- The upper end of a drone's landing leg, which crews fit and remove by hand. Datum: mouth of the socket on the body, measured along the leg.
- Socket: 14 mm bore, 17.7 mm deep, with a 3.1 mm keyway 8.5 mm long. A 3 x 5 mm pin sits 6.5 mm inside and stands out to radius 9.35 mm, so that the skid stays in line.
- Screw collar: has a 17.2 mm bore from 2.5 to 9 mm below the mouth, and pulls the leg upward. Its M20 x 1 thread, 18.9 mm across inside, has to pass over the part from below. Vibration must not loosen it.
- Leg: carbon tube 16 x 14 mm, starting 19 mm below the mouth, with a 3 mm pin through one wall, 11 mm from its end, on the side opposite the keyway.
- Hard landing: 90 N upward at the skid, 85 mm to the side of the mouth.
- Grass, mud, rain. 200 a year.

A landing bends the joint by 90 N x 85 mm = 7.7 N m. In 6061-T6, a spigot 13.96 mm in diameter with an 8 mm bore has a section modulus of 238 mm³, so it sees 32 MPa. That leaves ample room for rough landings, and the bore saves mass.

It is turned from both ends, with the fitting end last. The spigot goes 17 mm into the socket and stops on a flange 18.7 mm across and 2.5 mm thick, which is also what the collar pulls on.

Below the flange a 17 mm sleeve guides the collar. A groove in it, 6 mm below the mouth, holds a 1.5 mm O-ring that rubs in the collar and brakes it.

The 13.8 mm stub is bonded 22 mm deep into the tube. Key hole and tube pin hole are drilled in one jig, since any twist between them would turn the skid.

The model, in CadQuery:

```python
"""Leg spigot. z runs up the leg from the skid's axis, so the socket's mouth lies at z = 256; the keyway is on the +x side."""

import cadquery as cq

LEAD_IN = 0.5
SEAL_GLAND = 1.2
SEAL_GROOVE_W = 2
DOWEL_PRESS = 0.02
PIN_GLUE = 0.05
SPIGOT_PLAY = 0.04
COLLAR_PLAY = 0.2
KEY_D = 3
KEY_L = 5
GLUE_LINE = 0.1
LEG_TUBE, LEG_SPAN = (16, 14), (8, 237)
LEG_PIN_IN = 11                                                 # a pin at each end of the tube keeps the skid in line
ELBOW_MOUTH = 256
LEG_KEY_BACK = 6.5
LEG_SPIGOT_D, LEG_SPIGOT_L, LEG_SPIGOT_BORE, LEG_FLANGE_D, LEG_FLANGE_T, LEG_SLEEVE_D, LEG_BOND_L = 14, 17, 8, 18.7, 2.5, 17, 22
LEG_BRAKE_STATION = 250
LEG_BRAKE_GROOVE_D = LEG_SLEEVE_D + COLLAR_PLAY - 2 * SEAL_GLAND


def seal_groove(d, station):
    return (
        cq.Workplane("XY", origin=(0, 0, station - SEAL_GROOVE_W / 2))
        .circle(d)
        .circle(d / 2)
        .extrude(SEAL_GROOVE_W)
    )


def leg_spigot_profile():
    """From the top."""
    r, stub, top, end = (LEG_SPIGOT_D - SPIGOT_PLAY) / 2, LEG_TUBE[1] / 2 - GLUE_LINE, ELBOW_MOUTH + LEG_SPIGOT_L, LEG_SPAN[1] - LEG_BOND_L
    return [(r - LEAD_IN, top), (r, top - 1), (r, ELBOW_MOUTH), (LEG_FLANGE_D / 2, ELBOW_MOUTH), (LEG_FLANGE_D / 2, ELBOW_MOUTH - LEG_FLANGE_T), (LEG_SLEEVE_D / 2, ELBOW_MOUTH - LEG_FLANGE_T),
            (LEG_SLEEVE_D / 2, LEG_SPAN[1]), (stub, LEG_SPAN[1]), (stub, end + LEAD_IN), (stub - LEAD_IN, end)]


def make_leg_spigot():
    profile = leg_spigot_profile()
    key_hole = (
        cq.Workplane("YZ", origin=(LEG_FLANGE_D / 2 - KEY_L - 1, 0, ELBOW_MOUTH + LEG_KEY_BACK))
        .circle((KEY_D - DOWEL_PRESS) / 2)
        .extrude(KEY_L + 1)
    )
    pin_hole = (
        cq.Workplane("YZ", origin=(-LEG_TUBE[0] / 2, 0, LEG_SPAN[1] - LEG_PIN_IN))
        .circle((KEY_D + PIN_GLUE) / 2)
        .extrude(KEY_L)
    )
    return (
        cq.Workplane("XZ")
        .polyline([*profile, (LEG_SPIGOT_BORE / 2, profile[-1][1]), (LEG_SPIGOT_BORE / 2, profile[0][1])])
        .close()
        .revolve(360, (0, 0, 0), (0, 1, 0))
        .cut(seal_groove(LEG_BRAKE_GROOVE_D, LEG_BRAKE_STATION))
        .cut(key_hole)
        .cut(pin_hole)
    )


result = make_leg_spigot()
```
